This part takes the torque of a small gearmotor to a slip clutch and centres the rotor above it. Heights count up from the gearbox face.

- Shaft: 3 mm, ending at 11.5 mm, with a flat from 3.5 mm up that leaves 2.5 mm.
- Two screw heads beside the shaft stand up to 3.6 mm.
- The clutch drops on from above. Its hexagon socket is 10.2 mm across flats at its tightest and runs from 6.2 to 14.5 mm, where its end web must rest. The hole in that web is 5.4 mm.
- The rotor's 5.24 mm bore lies between 16.1 and 17.8 mm. A washer and an M3 x 5 screw on top must keep it from lifting off, yet leave it 0.4 mm free.

The clutch slips at about 0.15 N m, up to 12 rpm, one way. Indoor use, with shocks in transit. Quantity: 30,000 a year.

The hub needs a thread that holds at 3 mm size, a true bore and a hexagon. Free-cutting brass hexagon bar, 10 mm across flats, already has the hexagon. It is sawn, turned from both ends, then drilled and tapped across.

It starts 4.5 mm above the gearbox, clear of the screw heads, and grips the last 7 mm of the shaft. The hexagon is 10 mm long, so its shoulder carries the clutch's web at 14.5 mm. A 5 mm nose, 3.7 mm long, rises to 18.2 mm: the rotor turns on it with 0.12 mm radial play and finds the washer 0.4 mm above.

An M3 set screw bears on the shaft's flat. At 4 mm long it ends flush with the hexagon, so the clutch slides over it and hides it. One bore runs right through, reamed to 3 mm below for the shaft and tapped M3 above for the centre screw. The hexagon's corners are chamfered by 1 mm to lead the clutch on.

The part in CadQuery (millimetres):

```python
"""Drive hub. Reamed for the gearmotor's shaft below, tapped M3 above and across for the set screw.

Here z = 0 is the hub's lower end, 4.5 mm above the gearbox face.
"""

import math

import cadquery as cq

LEAD_IN = 0.3
DRIVE_AF = 10
DRIVE_L = 10
DRIVE_NOSE_D = 5
DRIVE_NOSE_L = 3.7
DRIVE_CHAMFER = 1
SET_SCREW_D = 3
SET_SCREW_Z = 4
FEED_SHAFT_D = 3


def turned(points):
    """A solid of revolution about z through (radius, height) points."""
    return cq.Workplane("XZ").polyline(points).close().revolve(360, (0, 0, 0), (0, 1, 0))


def hexagon(across):
    """A hexagon of this width across its flats, one of which faces y."""
    return cq.Workplane("XY").polygon(6, across / math.cos(math.pi / 6))


top, land, nose, bore_r = DRIVE_L + DRIVE_NOSE_L, DRIVE_AF / 2 - 0.2, DRIVE_NOSE_D / 2, FEED_SHAFT_D / 2
hub = hexagon(DRIVE_AF).extrude(top).intersect(turned([
    (bore_r, LEAD_IN), (bore_r + LEAD_IN, 0), (land, 0), (land + DRIVE_CHAMFER, DRIVE_CHAMFER), (land + DRIVE_CHAMFER, DRIVE_L - DRIVE_CHAMFER),
    (land, DRIVE_L), (nose, DRIVE_L), (nose, top - LEAD_IN), (nose - LEAD_IN, top), (bore_r, top),
]))
set_screw = cq.Workplane("XZ", origin=(0, 0, SET_SCREW_Z)).circle(SET_SCREW_D / 2).extrude(-DRIVE_AF / 2)

result = hub.cut(set_screw)
```
